A 36 cm³ petrol single is carried by two of these, one each side, ahead of a mounting plate. Design one that serves both sides; we need 60 a year.

Stations run aft from the propeller's back plate, heights from the crankshaft's axis.
- The engine's lugs are 6 mm thick, with flat undersides at height 0 from station 76 to 124. Their 4.3 mm holes are at stations 84 and 116, 35 mm out from the crankshaft.
- The crankcase needs everything within 30 mm of the axis.
- The mounting plate's front face is at station 206. It is 5 mm thick and has 4.5 mm holes 35 mm out, at heights −7 and −28 mm.
- All screws are M4 × 16.

At launch, engine, generator and propeller push aft with 200 N on each beam, up to 40 mm above the lugs' undersides. There is constant vibration, heat and oil.

The screws come from two directions, down through the lugs and forward through the plate, so the beam needs threads in its top edge and its end. I mill it from 10 mm 6061 plate. That width leaves 3 mm beside an M4 thread and just clears the crankcase.

The front is 13 mm deep, enough for the 10 mm of screw that passes the lug. The launch load acts 40 + 6.5 = 46.5 mm above the middle of that depth, and bends it with 200 N × 46.5 mm = 9.3 N·m. At a screw hole 6 × 13 mm is left, and the stress is about 58 MPa, 55 from bending and 3 from the push itself, low enough for a part that shakes all day.

Towards the plate it deepens to 34 mm, to take the two end screws 21 mm apart. A 32 × 18 mm window with 6 mm corners saves about 15 g there and stays 6.5 mm clear of the end holes.

The beam is symmetrical about its mid-plane, so left and right are the same part.

The model, in build123d:

```python
"""Engine beam. X runs across from its own mid-plane, 35 mm out from the crankshaft's axis; Y is the station, Z the height."""

from build123d import *

CUT = Mode.SUBTRACT
ENGINE_BOLTS = (84, 116)
BEAM_T = 10
ENGINE_PLATE = (206, 211)
BEAM = [(72, 0), (72, -13), (124, -13, 6), (145, -34, 6), (ENGINE_PLATE[0], -34), (ENGINE_PLATE[0], 0)]
BEAM_SCREWS = (-7, -28)
BEAM_TAP = 13.5
BEAM_WINDOW = (154, 186, -26, -8, 6)


def rod(a, b, d):
    a, b = Vector(a), Vector(b)
    return Solid.make_cylinder(d / 2, (b - a).length, Plane(a, z_dir=b - a))


def outline(corners, grow=0.0):
    """A flat outline through corners (u, v) or (u, v, radius), grown all round."""
    with BuildSketch() as shape:
        with BuildLine():
            Polyline([c[:2] for c in corners], close=True)
        make_face()
        for u, v, r in (c for c in corners if len(c) > 2 and c[2]):
            fillet(shape.vertices().sort_by_distance((u, v, 0))[0], r)
        if grow:
            offset(amount=grow, kind=Kind.INTERSECTION)
    return shape.face()


def across(face, x0, x1):
    """A side view (station, height) drawn out from x0 to x1."""
    return Solid.extrude(Plane.YZ.offset(x0) * face, (x1 - x0, 0, 0))


def window(u0, u1, v0, v1, r=10):
    return outline([(u0, v0, r), (u1, v0, r), (u1, v1, r), (u0, v1, r)])


BEAM_FACE = outline(BEAM)

end = ENGINE_PLATE[0]
with BuildPart() as beam:
    add(across(BEAM_FACE, -BEAM_T / 2, BEAM_T / 2))
    add(across(window(*BEAM_WINDOW), -BEAM_T, BEAM_T), mode=CUT)
    add([rod((0, y, -20), (0, y, 1), 4) for y in ENGINE_BOLTS], mode=CUT)
    add([rod((0, end - BEAM_TAP, z), (0, end + 1, z), 4) for z in BEAM_SCREWS], mode=CUT)

result = beam.part
```
